This is the rear half of a robot's forearm cover; the same shape must serve left and right, 100 a year, painted, indoors. With the elbow axis as datum, the surface is 76 mm wide and 31 mm deep to the rear at the axis, and 50 by 22 at the wrist, 192 mm below. The front half meets it in the plane through the axis. Inside, a steel plate has its rear face 17.5 mm behind the axis and passes 2.9 mm screws at 70 and 135 mm below. The hand's spigot, 20 by 14 mm, enters from below and takes another such screw 178 mm down. Two round guards of up to 29 mm radius stay with the upper arm while the forearm bends by 90° round them; each lies between 18 and 26 mm from the middle.

Wells for sunk screws and a stepped edge inside a curved shell are free in sintered PA12 and costly in any mould, so that is the process. The wall is 2.4 mm.

All three screws enter from the rear, where visitors seldom look. Each sits in a well 6.6 mm wide, whose 3 mm floor bears on the steel plate or on the hand's spigot. The screws then clamp cover, structure and front half together.

The guards reach into the thickness of the wall near the axis, so two slots of 9.2 mm, open at the top, let them turn with 0.6 mm on each side. The slots end 14 mm below the axis: there a 29 mm circle lies only 25 mm to the rear, back inside the wall. At the wrist an opening of 20.6 by 14.6 mm, shared with the front half, takes the spigot. The edge is rebated for the front half's lip.

CAD program (build123d, mm):

```python
"""Forearm rear."""

import math
from functools import cache
from build123d import *

SIDES = (1, -1)  # the robot's left (+x), then its right
FOREARM = 192


def oval(front, back):
    """Half a section, from the middle of the front to the middle of the back: 2 is an ellipse, 4 nearly square."""
    turns = [(math.sin(k * math.pi / 12), -math.cos(k * math.pi / 12), front if k < 6 else back) for k in range(13)]
    return tuple((u / (r := (abs(u) ** n + abs(v) ** n) ** (1 / n)), v / r) for u, v, n in turns)


FULL = oval(2.3, 2.3)
YOKE_LEAN = (1170, 1270, 0.15)  # without effect here: sections lean only above the first of these heights, and this part lies far below it
LOWER_ARM = ((-FOREARM - 10, 24, -21, 0, 21, FULL), (-FOREARM, 25, -22, 0, 22, FULL), (-113, 34, -26, 0, 26, FULL), (-45, 39, -31, 0, 31, FULL), (0, 38, -31, 0, 31, oval(2.6, 2.6)),
             (15, 35, -27, 0, 27, oval(2.8, 2.8)), (25, 31, -18, 0, 18, oval(3, 3)), (31, 25, -6, 0, 6, oval(3, 3)))


@cache
def knots(rows):
    """Each row as a ring of 24 points, with its distance along the skin and its slopes, which never overshoot."""
    rings = []
    for z, half, front, mid, back, shape, *shift in rows:
        side = [(half * u, mid + v * (back - mid if v > 0 else mid - front)) for u, v in shape]
        rings.append([c for x, y in [(-x, y) for x, y in side[:0:-1]] + side[:-1] for c in (x + sum(shift), y, z)])
    steps = [math.hypot(b[0] - a[0], max(abs(b[1] - a[1]), abs(b[2] - a[2]))) for a, b in zip(rows, rows[1:])]
    rates = [[(v - u) / h for u, v in zip(a, b)] for a, b, h in zip(rings, rings[1:], steps)]
    slopes = [rates[0], *([2 * p * q / (p + q) if p * q > 0 else 0 for p, q in zip(a, b)] for a, b in zip(rates, rates[1:])), rates[-1]]
    return rings, steps, slopes


def ring_at(rows, s):
    rings, steps, slopes = knots(rows)
    k = 0
    while k < len(steps) - 1 and s > steps[k]:
        s, k = s - steps[k], k + 1
    t, h = s / steps[k], steps[k]
    flat = [(1 + 2 * t) * (1 - t) ** 2 * a + t * (1 - t) ** 2 * h * p + t * t * (3 - 2 * t) * b + t * t * (t - 1) * h * q
            for a, b, p, q in zip(rings[k], rings[k + 1], slopes[k], slopes[k + 1])]
    return [flat[i:i + 3] for i in range(0, len(flat), 3)]


def run_to(rows, z):
    """How far along the skin the height z lies."""
    low, high = 0, sum(knots(rows)[1])
    for _ in range(30):
        middle = (low + high) / 2
        low, high = (middle, high) if ring_at(rows, middle)[0][2] < z else (low, middle)
    return low


def section(rows, s, proud):
    """The flat ring at s on a skin that stands proud of the rows (or inside them, if negative)."""
    here, below, above = ([Vector(p) for p in ring_at(rows, s + d)] for d in (0, -0.5, 0.5))
    normals = [(here[(i + 1) % 24] - here[i - 1]).cross(above[i] - below[i]).normalized() for i in range(24)]
    rise = sum(n.Z for n in normals) / 24
    points = [p + Vector(n.X, n.Y, 0) * (proud * (1 - rise * n.Z) / (1 - n.Z ** 2)) + Vector(0, 0, proud * rise) for p, n in zip(here, normals)]
    start, end, slope = YOKE_LEAN
    t = min(max((here[0].Z - start) / (end - start), 0), 1)
    return [Vector(p.X, p.Y, p.Z - slope * t * t * (3 - 2 * t) * p.Y) for p in points]


def loop(points):
    return Edge.make_spline(points, periodic=True, parameters=list(range(len(points) + 1)))


@cache
def skin(rows, proud=0, low=-math.inf, high=math.inf, step=14):
    """A smooth solid through the rows between two heights."""
    start, end = run_to(rows, low), run_to(rows, high)
    count = max(round((end - start) / step), 5)
    return Solid.make_loft([Wire([loop(section(rows, start + (end - start) * k / count, proud))]) for k in range(count + 1)])


LOW = (Align.CENTER, Align.CENTER, Align.MIN)
BEHIND = (0, 1, 0)
CLEAR = {2.5: 2.9, 3: 3.4, 4: 4.5, 5: 5.5, 6: 6.6, 8: 9}
WELL_D = 6.6


def facing(point, way, x=None):
    return Plane(point, x_dir=x, z_dir=way).location


def both(*points):
    """The points on the left, and their mirror images on the right."""
    return [(s * x, *rest) for x, *rest in points for s in SIDES]


def through(places, d, reach=20):
    with Locations(*places):
        Cylinder(d / 2, 2 * reach, mode=Mode.SUBTRACT)


def pillars(places, d, length):
    return [p * Solid.make_cylinder(d / 2, length) for p in places]


def half_space(plane, start, side=1):
    return plane.location * Solid.make_box(3000, 3000, 600, Plane((-1500, -1500, start if side > 0 else start - 600)))


SEAM, LIP = 0.2, 3  # the gap to each side of a parting; how far the front half's lip reaches into the rear half


def half_shell(form, wall, parting, side):
    """One half of a cover: side -1 is the front, with a lip, and 1 the rear, with its rebate. form(proud) gives the whole."""
    keep = half_space(parting, SEAM if side > 0 else LIP, side)
    shell = (form(0) & keep).cut(form(-wall))
    if side > 0:
        return shell.cut(form(SEAM - wall / 2) & half_space(parting, LIP + 2 * SEAM, -1))
    return shell.cut(half_space(parting, -SEAM).cut(form(-SEAM - wall / 2)))


def screw_wells(form, wall, seats, floor):
    """Tubes from each seat back to the wall, open for the screw's head down to a floor."""
    add([form(-0.7 * wall) & p for p in pillars(seats, WELL_D + 3, 160)])
    through(seats, CLEAR[3], floor + 1)
    add(pillars([s * Pos(0, 0, floor) for s in seats], WELL_D, 160), mode=Mode.SUBTRACT)


SERVO_W = 29
SERVO_H = 34
HORN_H = 5
ARM_WALL = 2.4
FORK_T = 2
FORK_LEG = 22
LOWER_SPAR_Y, LOWER_SPAR_T, LOWER_SCREW_Z, WRIST_SCREW_Z = SERVO_W / 2, 3, (-70, -135), 14 - FOREARM
GUARD_IN = 1
GUARD_OUT = HORN_H + FORK_T + 2
GUARD_PLAY = 0.6
GUARD_SLOT_END = -FORK_LEG / 2 - 3
SPIGOT = (20, 14, 26)
ARM_PARTING = Plane(z_dir=BEHIND, origin=(0, 0, 0))


@cache
def forearm_form(proud):
    return skin(LOWER_ARM, proud, -FOREARM - proud, step=8)


def forearm_openings():
    with Locations(*both((SERVO_H / 2 + (GUARD_IN + GUARD_OUT) / 2, 0, GUARD_SLOT_END))):
        Box(GUARD_OUT - GUARD_IN + 2 * GUARD_PLAY, 80, 60, align=LOW, mode=Mode.SUBTRACT)  # the elbow guards turn in these
    with Locations((0, 0, -FOREARM)):
        Box(SPIGOT[0] + 0.6, SPIGOT[1] + 0.6, 12, mode=Mode.SUBTRACT)


@cache
def make_forearm_rear():
    with BuildPart() as half:
        add(half_shell(forearm_form, ARM_WALL, ARM_PARTING, 1))
        forearm_openings()
        screw_wells(forearm_form, ARM_WALL, [facing((0, LOWER_SPAR_Y + LOWER_SPAR_T, z), BEHIND) for z in LOWER_SCREW_Z], 3)
        screw_wells(forearm_form, ARM_WALL, [facing((0, SPIGOT[1] / 2, WRIST_SCREW_Z), BEHIND)], 3)
    return half.part


result = make_forearm_rear()
```
